At the rear of a wooden drawer, this piece ties two sides together, 12 mm thick, 109 mm high and 453.5 mm apart over their outer faces. Their rear joints are still open. Measured from the drawer's lower edge, a 6 mm bottom lies with its underside at 13.9 mm and enters this piece by up to 6 mm. When the drawer is put in, it must pass over a fixed stop 400 mm long and 8 mm high, centred below it. Fully open, its inner face strikes a button 18 mm wide that hangs 13 mm below its top edge, 61.5 mm from the middle. A 250 N tug on the handle ends there. The lower corners slide on wooden runners. Thickness is limited to 20 mm. Each cabinet has two drawers, so 400 are made a year.

The button's blow tries to push this piece off the ends of the sides, so the joint must lock in that direction. Four half-blind dovetails at each end do so. Their sockets are 10 mm deep in a 15 mm board, which leaves 5 mm behind. The cutter's round end reaches 11.6 mm in at the face, and the 12 mm sides cover it.

I choose ash, which is tough and wears well on the runners; the running faces are waxed. Above the bottom's groove, 89 mm of height resists the tug. The moment is 250 x 165 x 288 / 453.5 = 26,000 Nmm, and the stress 26,000 / (89 x 15² / 6) = 8 MPa, small for ash.

A notch 410 mm long and 9 mm high clears the stop by 5 mm at each end and 1 mm above. It leaves a foot of nearly 22 mm at each corner to slide on. Grooving, dovetailing and notching are all router work.

The part in FreeCAD (millimetres):

```python
"""Drawer back."""

import FreeCAD as App
import Part
from FreeCAD import Vector
from math import radians, tan

WIDTH = 1040
PLY = 6
FIT = 0.2
PILASTER_W = 56
HALF = WIDTH / 2
OPENING = HALF - PILASTER_W
DRAWER_H = 109
SIDE_PLAY = 1.5
DIVIDER_W = 18
DRAWER_W = OPENING - DIVIDER_W / 2 - SIDE_PLAY
DRAWER_BACK_T = 15
GROOVE_DEPTH = 6
TAILS, TAIL_PITCH, TAIL_L, TAIL_T, DOVETAIL_D, DOVETAIL_ANGLE = 4, 25, 10, 6, 14, 82
STOP_NOTCH = (410, 9, 4)
TAIL_Z = [DRAWER_H / 2 + (k - (TAILS - 1) / 2) * TAIL_PITCH for k in range(TAILS)]
TAPER = TAIL_L / tan(radians(DOVETAIL_ANGLE))
BOTTOM_Z = TAIL_Z[0] - (PLY + FIT) / 2


def profile(points, y):
    """A face through (x, z) points, square to Y."""
    corners = [Vector(x, y, z) for x, z in points]
    return Part.Face(Part.makePolygon(corners + corners[:1]))


def socket():
    """What a dovetail cutter leaves, from the shoulder at x = 0 and the drawer's outer face at y = 0; the shoulder covers its round end."""
    tip = DOVETAIL_D / 2
    round_end = profile(
        [(0, 0), (TAIL_L, 0), (TAIL_L, -tip), (0, TAPER - tip)], TAIL_T
    ).revolve(Vector(0, TAIL_T, 0), Vector(1, 0, 0), 180)
    straight = profile(
        [(0, TAPER - tip), (TAIL_L, -tip), (TAIL_L, tip), (0, tip - TAPER)], 0
    ).extrude(Vector(0, TAIL_T, 0))
    return straight.fuse(round_end).removeSplitter()


def drawer_end(thickness):
    """A front or back, with its outer face at x = 0."""
    groove = Part.makeBox(
        GROOVE_DEPTH,
        DRAWER_W,
        PLY + FIT,
        Vector(thickness - GROOVE_DEPTH, -DRAWER_W / 2, BOTTOM_Z),
    )
    end = Part.makeBox(
        thickness, DRAWER_W, DRAWER_H, Vector(0, -DRAWER_W / 2, 0)
    ).cut(groove)
    left = socket().rotated(Vector(0, 0, 0), Vector(0, 0, 1), 180)
    right = left.rotated(Vector(0, 0, 0), Vector(1, 0, 0), 180)
    for z in TAIL_Z:
        end = end.cut(left.translated(Vector(thickness, DRAWER_W / 2, z)))
        end = end.cut(right.translated(Vector(thickness, -DRAWER_W / 2, z)))
    return end


# passes over the stop
notch = Part.makeBox(
    DRAWER_BACK_T,
    STOP_NOTCH[0],
    2 * STOP_NOTCH[1],
    Vector(0, -STOP_NOTCH[0] / 2, -STOP_NOTCH[1]),
)
notch = notch.makeFillet(
    STOP_NOTCH[2], [e for e in notch.Edges if e.BoundBox.XLength > DRAWER_BACK_T / 2]
)

result = drawer_end(DRAWER_BACK_T).cut(notch).removeSplitter()
Part.show(result)
```
